Two of these run lengthwise under the load deck of a field robot and carry it on the body. Distances are from the front end.

- Each fits between two end tubes, 1,206 mm apart and 50 mm high, and is joined to them.
- Cross tubes, also joined for good, meet its sides at 182, 322, 758, 934 and 1,098.
- The body has M8 threads under it at 268, 558 and 848. These bolts must come out from above with the deck sheet on.
- The deck sheet lies on top and is fixed at 78 and 1,028. A guard's M6 bolt passes right through at 1,158.
- Worst load: a person of 80 kg on the rear bumper of the laden robot, 390 N for each bearer at 1,393.
- Water must not collect inside. The deck should be light.
- 80 a year.

The person on the bumper acts 545 mm behind the last body bolt, so that section decides the size: 390 × 0.545 = 213 N m. A 30 × 50 × 2 mm tube, standing on edge, sees about 82 MPa there with its holes taken off. The welds, where 6063-T6 goes soft, are elsewhere: at the cross tube at 934 the stress is about 46 MPa, and the softened metal yields at about 65.

The tube is stock section, sawn to length and drilled. Each M8 bolt clamps only the lower wall, through a 9 mm hole. A 16 mm hole above lets its 13 mm head and the key pass, so clamping doesn't crush the tube.

The guard's bolt does clamp both walls, so its hole is 12.2 mm, to take a welded sleeve. Two 4.9 mm holes in the top take blind rivets for the deck sheet. The end tubes close the bearer, so an 8 mm hole in the floor, 15 mm from each end, drains it.

CAD program (build123d, mm):

```python
"""Long bearer, along y, with its middle at the origin and its front end at y = -603.

DECK_FRONT, DECK_REAR and the places in _Y count from the robot's middle, 558 behind that end.
"""

from build123d import *

DECK_FRONT = -590
DECK_REAR = 680
DECK_T = 2
DECK_MID = (DECK_FRONT + DECK_REAR) / 2
BEARER_W = 30
BEARER_H = 50
BEARER_WALL = 2
BEARER_R = 3
BEARER_L = DECK_REAR - DECK_FRONT - 2 * (DECK_T + BEARER_W)
DRAIN_HOLE = 8
DRAIN_INSET = 15
DECK_BOLTS_Y = (-290, 0, 290)
BEARER_RIVETS_Y = (-480, 470)
STAY_BOLT_Y = 600
CLEAR = {3: 3.4, 4: 4.5, 5: 5.5, 6: 6.6, 8: 9}
SLEEVE_HOLE = {6: 12.2, 8: 16.25}
ACCESS_HOLE = 16
RIVET_HOLE = 4.9
UP = (Align.CENTER, Align.CENTER, Align.MIN)
CUT = Mode.SUBTRACT
SIDES = (1, -1)
BEARER_DRAINS = [(0, e * (BEARER_L / 2 - DRAIN_INSET)) for e in SIDES]


def box_section(width, height, wall, radius, plane=Plane.XY):
    with BuildSketch(plane) as sketch:
        RectangleRounded(width, height, radius)
        RectangleRounded(width - 2 * wall, height - 2 * wall, radius - wall, mode=CUT)
    return sketch.sketch


def boss(d, z0, z1, at=((0, 0),), mode=Mode.ADD):
    """A round boss from z0 to z1 at each place."""
    with Locations(*at), Locations((0, 0, z0)):
        Cylinder(d / 2, z1 - z0, align=UP, mode=mode)


def bore(d, z0, z1, at=((0, 0),)):
    boss(d, z0, z1, at, CUT)


bolts = [(0, y - DECK_MID) for y in DECK_BOLTS_Y]
with BuildPart() as bearer:
    extrude(box_section(BEARER_W, BEARER_H, BEARER_WALL, BEARER_R, Plane.XZ), BEARER_L / 2, both=True)
    bore(CLEAR[8], -BEARER_H, 0, bolts)
    bore(ACCESS_HOLE, 0, BEARER_H, bolts)
    bore(DRAIN_HOLE, -BEARER_H, 0, BEARER_DRAINS)
    bore(RIVET_HOLE, 0, BEARER_H, [(0, y - DECK_MID) for y in BEARER_RIVETS_Y])
    bore(SLEEVE_HOLE[6], -BEARER_H, BEARER_H, [(0, STAY_BOLT_Y - DECK_MID)])

result = bearer.part
```
